A small 230 V motor needs its outer shell: it holds the stator, lines up the two end shields and connects them to earth, metal to metal.

Zero is the end face on the drive side; the other end face lies at 121.5 mm. The stator is 84.58 mm across and 70 mm long, must sit from 25.75 to 95.75 mm, and goes in from the far end. It may not turn under 0.9 N m. Its end turns reach a radius of 39 mm.

Each shield has an 84.96 mm spigot that enters 5.5 mm. An O-ring of 1.5 mm cord sits in it, in a groove 82.7 mm across. Four M4 tie bolts clamp the shields onto the end faces; they pass outside, at x and y ±34.7 mm. The motor hangs outdoors and sees hose water.

Steel tube of 88.9 mm is a stock size. It stays 2.6 mm inside the tie bolts and leaves 2.2 mm of wall round the stator. S235 is enough. The stator's press loads the shell most: 0.08 mm on 84.5 mm, at 210 GPa, pulls the wall round with at most 199 MPa, against a yield of 235 MPa. Clamping and the stator's torque add little.

All the work is in the bore. The stator's seat is 84.5 mm, a press fit of 0.08 mm. It ends at a 0.4 mm shoulder, 25.75 mm from the drive end, so the press sets the position. From the far end the bore is 85 mm for about 23 mm, and the stator drops in freely before a taper leads it into the press.

The same 85 mm serves both spigots, with 0.04 mm play. It squeezes the O-rings to 1.15 mm, or 23%. Chamfered mouths keep them from being cut. The outside is painted, while the end faces stay bare, because the earth path runs through them.

CAD program (CadQuery, mm):

```python
"""Motor shell."""

import cadquery as cq

LEAD_IN = 0.5
MOTOR_PAD_H = 14.5
SHELL_D = 88.9
SHELL_L = 121.5
FLANGE_T = 5
MOTOR_NECK_L = 12.5
LAND_H = 0.7
SHELL_BORE = 83.7
STATOR_SEAT_D = 84.5
SHELL_MOUTH_D = 85
REGISTER_L = 6.2
CORE_L = 70
Z_HOUSING = 68.5
Z_MOTOR = Z_HOUSING + MOTOR_PAD_H
Z_DRIVE_SHIELD = Z_MOTOR + MOTOR_NECK_L + FLANGE_T
Z_SHELL = Z_DRIVE_SHIELD + LAND_H
Z_CORE = Z_SHELL + (SHELL_L - CORE_L) / 2


def section(*points):
    """A face through (radius, z) points, to be revolved about z."""
    return cq.Workplane("XZ").polyline(points).close()


def shell_bore():
    """Diameters and their distances from the drive end, listed from the far end: the stator passes a wide mouth and is pressed against a shoulder."""
    stop, lip = Z_CORE - Z_SHELL, SHELL_MOUTH_D + LEAD_IN * 2
    front = [
        (lip, SHELL_L),
        (SHELL_MOUTH_D, SHELL_L - 1),
        (SHELL_MOUTH_D, stop + CORE_L + 3),
        (STATOR_SEAT_D, stop + CORE_L + 1),
        (STATOR_SEAT_D, stop),
        (SHELL_BORE, stop),
    ]
    return front, [(SHELL_BORE, REGISTER_L + 1), (SHELL_MOUTH_D, REGISTER_L), (SHELL_MOUTH_D, 1), (lip, 0)]


front, rear = shell_bore()
shell = section(
    (SHELL_D / 2, 0),
    (SHELL_D / 2, SHELL_L),
    *[(d / 2, z) for d, z in front + rear],
).revolve(360, (0, 0, 0), (0, 1, 0))

result = shell
```
